Background: a suction fan holds a cleaning robot on the window. This part gathers the air from its impeller and leads it to outlets in the robot's two long sides. Origin: fan axis, z from the glass.

Requirements:
- Impeller 68 mm across, shroud's underside at z = 53, highest point z = 63.7, 22,500 rpm, anticlockwise seen from above.
- Its inlet collar has 16.4 mm outer radius and reaches down to z = 50.5. A ring on the shroud, 18.3 to 19.4 mm radius, hangs to z = 51. Little air may run back to the inlet.
- Suction comes up a throat of 22 mm radius whose rim is at z = 49.5. A foam gasket, 21 to 24.6 mm radius and 1.5 mm thick, is glued under this part at z = 50.5 and squeezed to 1 mm on the rim.
- Posts at (±12, ±29), z = 48, take 2.9 mm screws.
- The outlets lie in side walls at y = ±43.
- Some air must cool two motors that lie beyond (-60, 36) and (60, -36).
- A separate lid closes it; the impeller goes in from above.
- 60,000 a year.

The returning air decides the floor. The shroud's ring runs in a groove from 17.9 to 19.8 mm radius, and a lip of 1.1 mm stands between ring and inlet collar. That makes three radial gaps of 0.4 mm in a row, close enough to throttle the leak and wide enough for moulding scatter. The floor is thickened below the groove.

The room has a 39 mm radius, 5 mm beyond the impeller, and opens straight into two ducts 54 mm wide that end at y = ±41.5, just short of the side walls. A spiral for each outlet would give more pressure but needs width that isn't there.

In one wall of each duct a window, 8 mm wide and open at the top, lets the swirl blow toward a motor. Open tops need no slides, so the part is moulded in ABS in a straight pull, with 1.8 mm walls.

The screw seats on the posts are sunk below the floor, clear of the impeller. The walls end at z = 64.5, which leaves 0.8 mm over the impeller.

The part in CadQuery (millimetres):

```python
"""Fan housing."""

import math
import cadquery as cq

THIN = 1.8  # wall of the inner mouldings
DRAFT = 1
BLEND = THIN / 2
RIB_BLEND = 0.7
PILOT_D = 2.3
CLEAR_D = 3.4
BOSS_D = 6.2
FAN_POSTS = [(s * 12, t * 29) for s in (-1, 1) for t in (-1, 1)]
FAN_POST_Z = 48
VOLUTE_Z, VOLUTE_TOP_Z, VOLUTE_R, OUTLET_HALF_W, VOLUTE_HALF_W = 50.5, 64.5, 39, 27, 41.5
COOLING_Y, COOLING_Z = (31.5, 39.5), 55  # the windows that blow on the wheel motors
VOLUTE_SCREWS = [(s * 34.5, t * 26) for s in (-1, 1) for t in (-1, 1)]
EYE_R = 15
EYE_WALL = 1.4
MAZE_GAP = 0.4
MAZE_T = 1.1
MAZE_LIP_R = EYE_R + EYE_WALL + MAZE_GAP  # inside the housing's lip
MAZE_RING_R = MAZE_LIP_R + MAZE_T + MAZE_GAP  # inside the shroud's ring


def tan(angle):
    return math.tan(math.radians(angle))


def drafted(low, high, z0, z1):
    """The solid between an outline at z0 and one at z1."""
    return (
        cq.Workplane("XY", origin=(0, 0, z0))
        .placeSketch(low, high.moved(cq.Location(cq.Vector(0, 0, z1 - z0))))
        .loft(ruled=True)
    )


def posts(places, d, z0, z1, lean=DRAFT):
    """Round bosses or core pins, d across at z0 and narrowing toward z1."""
    high = abs(z1 - z0)
    start, up = cq.Vector(0, 0, 0), cq.Vector(0, 0, z1 - z0)
    if lean:
        pin = cq.Solid.makeCone(d / 2, d / 2 - high * tan(lean), high, start, up)
    else:
        pin = cq.Solid.makeCylinder(d / 2, high, start, up)
    return (
        cq.Workplane("XY", origin=(0, 0, z0))
        .pushPoints(places)
        .eachpoint(lambda loc: pin.moved(loc), True)
    )


def bosses(places, d, root, tip):
    """Bosses that are d across at their tips."""
    return posts(places, d, tip, root, -DRAFT)


def pilots(places, mouth, floor, d=PILOT_D):
    """Cored holes for thread-forming screws, d across where the thread grips."""
    return posts(places, d + 0.1, mouth, floor, 0.55)


def volute_plan(grow, reach):
    return (
        cq.Sketch()
        .circle(VOLUTE_R + grow)
        .rect(2 * (OUTLET_HALF_W + grow), 2 * reach)
    )


def blended(plan, r):
    """The plan with its inner corners rounded, but not those of the outlets."""
    reach = VOLUTE_R - 1
    corners = cq.selectors.BoxSelector((-reach, -reach, -1), (reach, reach, 1))
    return plan.reset().clean().vertices(corners).fillet(r).reset()


def outer_plan(inset=0):
    plan = (
        volute_plan(THIN + 0.15 - inset, VOLUTE_HALF_W - inset)
        .push(VOLUTE_SCREWS)
        .circle(BOSS_D / 2 + 0.1 - inset)
    )
    return blended(plan, RIB_BLEND + inset)


def room_plan(inset=0):
    plan = volute_plan(0.15 - inset, VOLUTE_HALF_W + 5 - inset)
    return blended(plan, RIB_BLEND + THIN + inset)


def make_fan_housing():
    """It leads the air from the impeller to both grilles; the swirl drives a part of it through a window onto each wheel motor."""
    floor, foot = VOLUTE_Z + THIN, VOLUTE_Z - MAZE_T
    groove = (MAZE_RING_R - MAZE_GAP, MAZE_RING_R + MAZE_T + MAZE_GAP)

    housing = drafted(
        outer_plan(),
        outer_plan((VOLUTE_TOP_Z - VOLUTE_Z) * tan(0.6)),
        VOLUTE_Z,
        VOLUTE_TOP_Z,
    )
    housing = housing.union(posts(VOLUTE_SCREWS, 4.8, VOLUTE_TOP_Z, VOLUTE_TOP_Z + 0.8, 5))
    housing = housing.union(bosses(FAN_POSTS, BOSS_D + 3.4, VOLUTE_Z, FAN_POST_Z - 1))
    # the roots of the fan posts
    housing = housing.edges(
        cq.selectors.BoxSelector(
            (-20, -36, VOLUTE_Z - 0.1), (20, 36, VOLUTE_Z + 0.1), boundingbox=True
        )
    ).fillet(BLEND)

    room = drafted(
        room_plan((VOLUTE_TOP_Z - floor) * tan(0.6)),
        room_plan(),
        floor,
        VOLUTE_TOP_Z,
    )
    housing = housing.cut(room.faces("<Z").edges().fillet(BLEND))

    housing = (
        housing.cut(posts(FAN_POSTS, BOSS_D + 0.4, floor, FAN_POST_Z + 1.6))
        .cut(posts(FAN_POSTS, CLEAR_D, FAN_POST_Z, floor, 0))
        .cut(posts(FAN_POSTS, BOSS_D + 0.1, FAN_POST_Z - 1, FAN_POST_Z, 8))
    )

    maze = posts([(0, 0)], 2 * (groove[1] + MAZE_T), VOLUTE_Z, foot)
    housing = housing.union(maze.faces("<Z").edges().fillet(BLEND))
    ring = (
        cq.Workplane("XY", origin=(0, 0, VOLUTE_Z))
        .circle(groove[1])
        .circle(groove[0])
        .extrude(THIN)
    )
    housing = housing.cut(ring)  # the shroud's ring runs in it
    housing = housing.cut(posts([(0, 0)], 2 * MAZE_LIP_R, foot, floor, 0))
    housing = housing.cut(pilots(VOLUTE_SCREWS, VOLUTE_TOP_Z + 1, floor))

    x, y = OUTLET_HALF_W + 1, sum(COOLING_Y) / 2
    windows = (
        cq.Workplane("XY", origin=(0, 0, VOLUTE_TOP_Z))
        .pushPoints([(-x, y), (x, -y)])
        .rect(6, COOLING_Y[1] - COOLING_Y[0])
        .extrude(COOLING_Z - VOLUTE_TOP_Z, taper=DRAFT)
    )
    return housing.cut(windows)


result = make_fan_housing()
```
